- Shares the positive supply of a 52 V drone among eight motor controllers.
- Datum: centre of the deck, x toward the tail.
- Controller fuses bolt on with M5 at x = ±297, y = ±41 and ±99. Two battery feeds bolt on with M6 at x = 235, y = ±45.
- Insulators 36 mm high, M5, stand at (±297, 0), (-110, 17), (60, 17) and (235, 17).
- From x = -250 to 30 it runs between two packs whose faces are at y = ±38.
- The return conductor lies at y = -17, its top 24 mm above the deck. Compasses nearby want the two close together.
- The return conductor's cross arms, at x = ±270, pass under this bar. Their controller lugs, at y = ±17 and ±75, point outward to x = ±292 and stand 31 mm above the deck.
- Current: 350 A in hover, 1,050 A for seconds; half goes to each end.
- Weight matters. Ten a year.

I cut the whole bar as one piece of 4 mm sheet, because every joint in a high-current path is a place to heat up. A 20 mm spine runs at y = 17, beside the return conductor, and stays 11 mm off the pack. Cross arms reach out to the fuses at both ends and to the feeds.

The far end sets the section. In hover 175 A flows 532 mm from the feeds through 80 mm²: about 0.27 mΩ, so 8 W, which the long bar sheds easily. At full throttle 525 A passes the 58 mm² beside a bolt hole, 9 A/mm², for seconds only.

For the same resistance 6061 weighs about 0.7 of what copper does. Bare aluminium grows an oxide that spoils contacts, so the bar is tinned. Standing on 36 mm insulators, it clears the return conductor by 12 mm in height, and the lugs bolted on that by 5 mm, which is still ample at 52 V.

The part in build123d (millimetres):

```python
"""Bus bar. x and y are the deck's; z = 0 is the bar's underside, 36 above the deck."""

import math
from build123d import *

CLEAR = {3: 3.4, 4: 4.5, 5: 5.5, 6: 6.6, 8: 9}
ESC_YS = (-87, -29, 29, 87)
PACK_AT = (-110, 113)
BUS, BUS_Y, BUS_LEAD, BUS_POSTS = (20, 4), 17, 12, (-110, 60)
PLUS_ARM, MINUS_ARM, BUS_FEED, MINUS_POST_Y = 297, 270, (235, 45), 46


def corners(*points):
    """Each point in all four quadrants."""
    return [(a * x, b * y) for x, y in points for a in (-1, 1) for b in (-1, 1)]


def both_ways(values):
    return [s * v for v in values for s in (-1, 1)]


PLUS_YS, MINUS_YS = ([y + math.copysign(1, y) * s * BUS_LEAD for y in ESC_YS] for s in (1, -1))
BUS_SUPPORTS = {"plus": [(-PLUS_ARM, 0), (PLUS_ARM, 0), *[(x, BUS_Y) for x in (*BUS_POSTS, BUS_FEED[0])]], "minus": [*corners((MINUS_ARM, MINUS_POST_Y)), *[(x, -BUS_Y) for x in BUS_POSTS]]}
BUS_TERMINALS = {"plus": [(x, y) for x in both_ways([PLUS_ARM]) for y in PLUS_YS], "minus": [(x, y) for x in both_ways([MINUS_ARM]) for y in MINUS_YS]}
BUS_FEEDS = {"plus": [(BUS_FEED[0], y) for y in both_ways(BUS_FEED[1:])], "minus": [(MINUS_ARM, y) for y in both_ways(PACK_AT[1:])]}
pole = "plus"
arm = PLUS_ARM
spine = BUS_Y

width, thickness = BUS
with BuildPart() as bar:
    with BuildSketch() as outline:
        with Locations((0, spine)):
            Rectangle(2 * arm, width)
        for x, y in BUS_TERMINALS[pole] + BUS_FEEDS[pole]:
            with Locations((x, 0)):
                Rectangle(width, 2 * abs(y) + width)
        fillet(outline.vertices(), 4)
        with Locations(*BUS_TERMINALS[pole], *BUS_SUPPORTS[pole]):
            Circle(CLEAR[5] / 2, mode=Mode.SUBTRACT)
        with Locations(*BUS_FEEDS[pole]):
            Circle(CLEAR[6] / 2, mode=Mode.SUBTRACT)
    extrude(amount=thickness)

result = bar.part
```
